A furnace roof of 6 mm plate, 3,243 mm long, rests on the walls at its edges and carries a hung lining, about 600 kg in all by estimate; two of these pieces stiffen it lengthwise on top. Each lies 452 mm from the roof's centre line, clear of a hatch 500 mm square and a flue cone that widens to 345 mm radius, and cross bars 60 mm high butt against its side. The finished roof is also lifted on by crane with four shackles of 22 mm pin, two on each piece, and 40 are needed a year.

Each rib carries half the roof, about 2.9 kN over 2.8 m, a moment of 1.0 kN·m. An upright flat of S235, 60 x 10 mm, does this together with the plate it is welded to: with a 200 mm strip of plate the section modulus is about 11,900 mm³, which gives some 87 MPa. The height also matches the cross bars.

The rib is 2,830 mm long and laser-cut, so that the outline and both lifting holes come in one operation. The holes are 24 mm, 600 mm from each end and at mid-height, which leaves 18 mm of steel above the shackle's pin. If only two of the four shackles bear, each takes 3 kN, or 8 MPa in shear there.

The upper corners are cut back by 40 mm.

The model, in OpenSCAD:

```openscad
// Roof rib.

$fn = 96;

RIB_T = 10;
ROOF_RIB_H = 60;
ROOF_RIB_L = 2830;
CHAMFER = 40;

module outline() {
    polygon([
        [0, 0],
        [ROOF_RIB_L, 0],
        [ROOF_RIB_L, ROOF_RIB_H - CHAMFER],
        [ROOF_RIB_L - CHAMFER, ROOF_RIB_H],
        [CHAMFER, ROOF_RIB_H],
        [0, ROOF_RIB_H - CHAMFER]
    ]);
}

module holes(places, d) {
    for (p = places)
        translate(p)
            circle(d = d);
}

rotate([90, 0, 90])
    linear_extrude(height = RIB_T)
        difference() {
            outline();
            holes([for (y = [600, ROOF_RIB_L - 600]) [y, ROOF_RIB_H / 2]], 24);  // for shackles
        }
```
